A drone's landing gear is a pair of round tubes bolted across under a nylon belly. At each bolt a piece is wanted between tube and belly.

- Belly: flat, 1.6 mm nylon with a stiff plate glued behind it.
- Tube: 12 mm outside, level, with an M3 bolt running down through belly, this piece and the tube's axis.
- At most 3 mm may lie between belly and tube, or the bolt runs short.
- A hard landing pushes the tube up with 123 N at each bolt.
- Skids dragging on the ground try to rock the tube fore and aft, across its own length.
- Outdoors, in rain.
- 1,600 a year.

A round tube straight on nylon would bear along a line and could rock on its bolt. The saddle gives it a flat foot. I saw it from 20 x 4 mm flat bar of 6061-T6, so only the cradle and one hole remain to be cut, and then tumble and anodise it.

The full 20 mm of the bar lies across the tube, since that is the way the drag rocks it. Along the tube 12 mm is enough: without the hole's area the foot has about 232 mm², and 123 N gives some 0.5 MPa on the nylon.

The cradle has the tube's own 6 mm radius and leaves 1.5 mm of metal at its lowest point, half of what the bolt allows. It is nearly 10 mm wide at the top, so the tube sits in it and does not roll out. The bolt hole is 3.2 mm.

CAD program (build123d, mm):

```python
"""Gear saddle. Drawn with its cradle up. Its flat back spreads the bolt's pull over the belly, and keeps the arch from rocking fore and aft."""

from build123d import *

M3_CLOSE = 3.2
ARCH_D = 12
SADDLE_L, SADDLE_W, SADDLE_H, SADDLE_CROWN = 12, 20, 4, 1.5  # between belly and arch at each bolt
ON_BASE = (Align.CENTER, Align.CENTER, Align.MIN)

with BuildPart() as saddle:
    Box(SADDLE_L, SADDLE_W, SADDLE_H, align=ON_BASE)
    with Locations((0, 0, SADDLE_CROWN + ARCH_D / 2)):
        Cylinder(ARCH_D / 2, SADDLE_L, rotation=(0, 90, 0), mode=Mode.SUBTRACT)
    Hole(M3_CLOSE / 2)

result = saddle.part
```
